Each wafer holder in a vacuum etcher is spun by a gear that rolls round a fixed sun gear as the carrier orbits. We make eighty of these planet gears a year, eight for each machine.

The sun is stainless steel and has 141 teeth of module 2.5 with a 20° pressure angle. The holder's spindle is 230 mm from the sun's axis.

Behind the carrier's rear face, along the spindle:
- 0 mm: a bearing ends flush with the face. Its inner ring is 28.8 mm across; its outer ring stands still in the carrier.
- 0.15 mm: the spindle's shoulder. From there its seat is 19.96 mm across, with a flat 8.48 mm from the axis.
- 2 to 14 mm: the sun's teeth.
- 14 mm: a nut that clamps the gear to the shoulder.

The carrier turns at 20 rpm. Seals brake each spindle with about 0.6 N m. Only a film of vacuum grease is allowed.

The distance between axes fixes the tooth count: 2 x 230 / 2.5 - 141 = 43. The holder makes 141 / 43 = 3.28 turns on the carrier per orbit. As 43 doesn't divide 141, a wafer comes round at a new angle on each pass.

Load is slight: 0.6 N m / 53.75 mm = 11 N on a tooth. Wear decides the material. With so little grease, stainless on stainless would seize, so the planets are CuSn12 bronze, turned and hobbed.

- **Teeth:** 12 mm wide, the same as the sun's.
- **Hub:** 28 mm across, it rises 1.85 mm from the teeth to the spindle's shoulder. It holds the teeth 2 mm off the carrier. Being smaller than the bearing's inner ring, it can't rub on the fixed outer one.
- **Bore:** 20 mm with a broached flat. The flat drives the spindle, and the nut only clamps.

CAD program (CadQuery, mm):

```python
"""Planet gear, about the spindle's axis. z points forward, from the gear to the carrier, whose rear face lies on z = -102."""

import math
import cadquery as cq


def polar(r, angle):
    return r * math.cos(math.radians(angle)), r * math.sin(math.radians(angle))


BACKLASH = 0.06  # of spur gears, in modules
GEAR_M = 2.5
PLANET_TEETH = 43
GEAR_ZS = (-116, -104)
CARRIER_ZS = (-102, -22)
END_FLOAT = 0.15
PLANET_BORE = (20, 8.5)


def flatted_bore(d, flat, a, b):
    h = math.sqrt((d / 2) ** 2 - flat**2)
    return (
        cq.Workplane("XY", origin=(0, 0, a))
        .moveTo(flat, -h)
        .threePointArc((-d / 2, 0), (flat, h))
        .close()
        .extrude(b - a)
    )


def gear(module, count, backlash, a, b):
    """A 20 degree involute wheel with a tooth on +x."""
    pitch = module * count / 2
    base, root, tip = pitch * math.cos(math.radians(20)), pitch - 1.25 * module, pitch + module

    def roll(r):
        return math.degrees(math.tan(math.acos(base / r)) - math.acos(base / r))

    def half(r):
        return 90 / count - math.degrees(backlash / 2 / pitch) + roll(pitch) - roll(r)

    wheel = cq.Workplane("XY", origin=(0, 0, a)).moveTo(*polar(root, -half(root)))
    for k in range(count):
        mid = 360 * k / count
        wheel = (
            wheel.threePointArc(polar(pitch, mid - half(pitch)), polar(tip, mid - half(tip)))
            .threePointArc(polar(tip, mid), polar(tip, mid + half(tip)))
            .threePointArc(polar(pitch, mid + half(pitch)), polar(root, mid + half(root)))
            .threePointArc(polar(root, mid + 180 / count), polar(root, mid + 360 / count - half(root)))
        )
    return wheel.close().extrude(b - a)


boss = (
    cq.Workplane("XY", origin=(0, 0, GEAR_ZS[1]))
    .circle(28 / 2)
    .extrude(CARRIER_ZS[0] - END_FLOAT - GEAR_ZS[1])
)

result = (
    gear(GEAR_M, PLANET_TEETH, BACKLASH * GEAR_M, *GEAR_ZS)
    .union(boss)
    .cut(flatted_bore(*PLANET_BORE, GEAR_ZS[0], CARRIER_ZS[0]))
)
```
